A hydraulic ram hangs under a box beam and is shifted along it by an actuator inside. We need the piece that runs in the slot of the beam's floor and carries the ram's trolley plate below. The floor is 10 mm thick and the slot 41 mm wide. Measure along the beam from the ram's axis.

- The trolley reaches from -90 to 150 mm. It must hang 0.5 mm clear of the floor while it moves. When the ram presses, the trolley itself bears on the floor.
- At 0, an M24 nut, 36 mm across flats, stands on the trolley.
- At 66 and 98 mm, hoses come down with G3/8 end nuts, 22 mm across flats and 25.4 mm over corners.
- At -70 mm, an M12 bolt goes up through everything into the actuator's arm, which lies 19.5 mm above the floor. A second M12 holds the trolley at 130 mm.
- The actuator's housing begins 45 mm to one side.

It carries 300 N and is pushed with up to 800 N. Six a year.

This is a T-shaped slider: a tongue in the slot and a wider bar resting on the floor beside it. The actuator's arm sets the bar at 19.5 mm above the floor. The tongue is 10.5 mm deep, half a millimetre more than the floor, and that holds the trolley clear. Together they make 30 mm, so the piece is milled from 80 x 30 mm flat bar, 240 mm long like the trolley.

At 80 mm wide it rests on 19.5 mm of floor on each side and passes the actuator's housing by 5 mm. The tongue is 40 mm wide, with 1 mm of play in all.

A 46 mm hole clears the M24 nut, 41.6 mm over its corners. It cuts through the tongue but leaves 17 mm of bar on each side, plenty for 300 N. The nut also stands in the floor's slot, which at 41 mm is narrower than its corners, so it must be tightened with two flats along the beam; that leaves 2.5 mm on each side. One slot of 60 x 28 mm passes both hoses. The hole at -70 mm is plain, as that bolt goes on to the actuator; the one at 130 mm is tapped.

C45, blackened and greased, suits a sliding piece where paint would rub off.

CAD program (CadQuery, mm):

```python
"""Slot bar. It slides in the beam's slot, greased; its tongue keeps the trolley clear of the floor until the ram presses."""

import cadquery as cq

HOSE_X = (66, 98)
HOSE_WAY = 28
TROLLEY_X, LOCK_X, SLOT_BAR, TONGUE_W, TONGUE_H, NUT_ROOM = (-90, 150), (-70, 130), (80, 19.5), 40, 10.5, 46
CLEAR = {5: 5.5, 6: 6.6, 8: 9, 10: 11, 12: 13.5, 16: 17.5}

length = TROLLEY_X[1] - TROLLEY_X[0]

tongue = cq.Workplane("XY", origin=(TROLLEY_X[0], 0, -TONGUE_H)).box(
    length, TONGUE_W, TONGUE_H, centered=(False, True, False)
)

result = (
    cq.Workplane("XY", origin=(TROLLEY_X[0], 0, 0))
    .box(length, *SLOT_BAR, centered=(False, True, False))
    .union(tongue)
    .faces(">Z")
    .workplane(origin=(0, 0, 0))
    .pushPoints([(0, 0)])
    .hole(NUT_ROOM)
    .pushPoints([(LOCK_X[0], 0)])
    .hole(CLEAR[12])
    .pushPoints([(LOCK_X[1], 0)])
    .hole(12)
    .pushPoints([(sum(HOSE_X) / 2, 0)])
    .slot2D(HOSE_X[1] - HOSE_X[0] + HOSE_WAY, HOSE_WAY)
    .cutThruAll()
)
```
